- Carries one stern plane of a submarine and turns it by ±25°. There is one on each side.
- Distances are outward from the hull's axis.
- Driven by a yoke arm from 10 to 26 mm, with a reamed 8 mm bore and an M4 set screw at 21 mm, on its forward side.
- Runs in a bronze bush of 8.1 bore, from 26.2 to 76.2 mm.
- The plane, a nylon foil, begins at about 93 mm and ends at 113 mm. It must not turn on this part, and its tip stays closed. Its bore is D-shaped: 8.25 mm in diameter, with a flat 3.325 mm from the centre, on the forward side.
- Keep out of the inner 10 mm: the propeller shaft turns there.
- Torque: 5.5 N m if one plane jams and the servo stalls.
- Always flooded in use. Four a year.

Flooded and turning in bronze, it wants a smooth stainless surface. I use 316 bar, ground centreless to 7.96 mm, which slides into the reamed yoke and runs with 0.14 mm of play in the bush.

The jam sets the strength. In the round section 5.5 N m makes 16 x 5,500/(π x 7.96³) = 56 MPa of shear. Even half as much again at a flat stays under what 316 carries.

It is 92 mm long, from 16 to 108 mm. That keeps it 6 mm outside the propeller shaft's room and 5 mm inside the plane's tip. Each end has a flat 16 mm long and 0.8 deep. The inner one takes the set screw; the outer one fits a D-shaped bore, so the plane is held by form as well as adhesive. Both flats face forward, to set the plane's angle to the yoke. The plane's bore is 0.145 mm clear all round, which would still let the plane turn 3.6° either way on a centred stock. So the plane is pressed aft, flat on flat, until the adhesive has set; that needs no jig.

The model, in CadQuery:

```python
"""Stock. Z runs outward from its inner end, which stands 16 mm from the hull's axis; -X is forward."""

import cadquery as cq

BOW_SHAFT_D = 7.96
FLAT = 0.8
STOCK_D = BOW_SHAFT_D
STOCK_L = 92
STOCK_FLAT = 16
EDGE = 0.5

blank = cq.Workplane("XY").circle(STOCK_D / 2).extrude(STOCK_L).faces("<Z or >Z").edges().chamfer(EDGE)

flats = (
    cq.Workplane("XY")
    .pushPoints([(-STOCK_D / 2, 0, 0), (-STOCK_D / 2, 0, STOCK_L - STOCK_FLAT)])
    .box(2 * FLAT, STOCK_D, STOCK_FLAT, centered=(True, True, False))
)

result = blank.cut(flats)
```
